The forks of a 2,000 kg lift truck hang on this plate.

- Fork mounting to ISO 2328 class 2: 407 mm between the upper and lower edges, with lips 16 mm thick at the edge for the fork hooks.
- Datum: lower edge and centreline.
- Forks are 120 mm wide, set at 360, 560 or 760 mm over the outsides. An M16 screw in each upper hook locks the fork sideways; its end reaches into the upper lip.
- The forks must not slide off the ends.
- Behind lie two bars, 880 mm long, at heights 26 to 140 and 267 to 381, to which this part is joined for good.
- A sensor lead leaves the back of each fork at height 204 and must pass through at 560 mm spacing.
- Each hook pulls or pushes with 16 kN.
- 30 a year.

The standard fixes height and lips. I take 25.4 mm S355 plate, 880 mm long like the bars, and bevel the back of both long edges at 20° down to 16 mm. The blank is plasma cut; the bevels are machined on an angle plate, because the hooks bear on them.

At 16 kN per hook the lip is lightly stressed. With the force 6 mm from the root, 96 N m on a section about 103 mm wide and 20 mm thick gives roughly 14 MPa.

Six notches, 17 mm wide and 13 mm deep, in the upper lip at 120, 220 and 320 mm from the centreline take the lock screws at the three spacings. Two M12 threads at ±415 mm hold screws whose heads stop the forks at the ends.

A window of 740 x 157 mm lets the leads through and saves about 23 kg. It bares 15 mm of each bar, which gives a ledge for a weld inside as well.

The model, in FreeCAD:

```python
"""Fork plate. Face on z = 0. Its upper and lower edges are the bevelled lips of an ISO 2328 class 2 carriage."""

import math
import FreeCAD as App
import Part
from FreeCAD import Vector


def tan(a):
    return math.tan(math.radians(a))


def grid(xs, ys):
    return [(x, y) for x in xs for y in ys]


def both(*xs):
    return [s * x for x in xs for s in (1, -1)]


PLATE_T = 25.4
FORK_X = 220
PLATE_H = 407
PLATE_X = 440
LIP, LIP_H, LIP_ANGLE = 16, 13, 20
BAR_H = 114
BAR_SET = 26
FORK_NOTCHES = both(120, FORK_X, 320)
NOTCH_W = 17
FORK_STOPS = grid(both(415), (PLATE_H / 2,))  # their heads keep the forks from sliding off


def block(x, y, low, high, at=(0, 0)):
    return Part.makeBox(x, y, high - low, Vector(at[0] - x / 2, at[1] - y / 2, low))


def holes(d, at):
    """Holes right through, along z."""
    return [Part.makeCylinder(d / 2, PLATE_T + 2, Vector(x, y, -1)) for x, y in at]


def oblong(x, y, r, low, high, at=(0, 0)):
    """A block with its upright edges rounded."""
    body = block(x, y, low, high, at)
    upright = [e for e in body.Edges if abs(e.Vertexes[0].Z - e.Vertexes[1].Z) > 1]
    return body.makeFillet(r, upright)


LIP_RUN = (PLATE_T - LIP) / tan(LIP_ANGLE)

section = [(0, 0), (PLATE_H, 0), (PLATE_H, LIP), (PLATE_H - LIP_RUN, PLATE_T), (LIP_RUN, PLATE_T), (0, LIP)]
outline = Part.makePolygon([Vector(-PLATE_X, y, z) for y, z in section + section[:1]])
plate = Part.Face(outline).extrude(Vector(2 * PLATE_X, 0, 0))

window = oblong(2 * PLATE_X - 140, PLATE_H - 2 * (BAR_H + BAR_SET) + 30, 20, 0, PLATE_T, (0, PLATE_H / 2))
notches = [block(NOTCH_W, 2 * LIP_H, 0, PLATE_T, at) for at in grid(FORK_NOTCHES, (PLATE_H,))]
plate = plate.cut([window] + notches + holes(12, FORK_STOPS))

result = plate.removeSplitter()
Part.show(result)
```
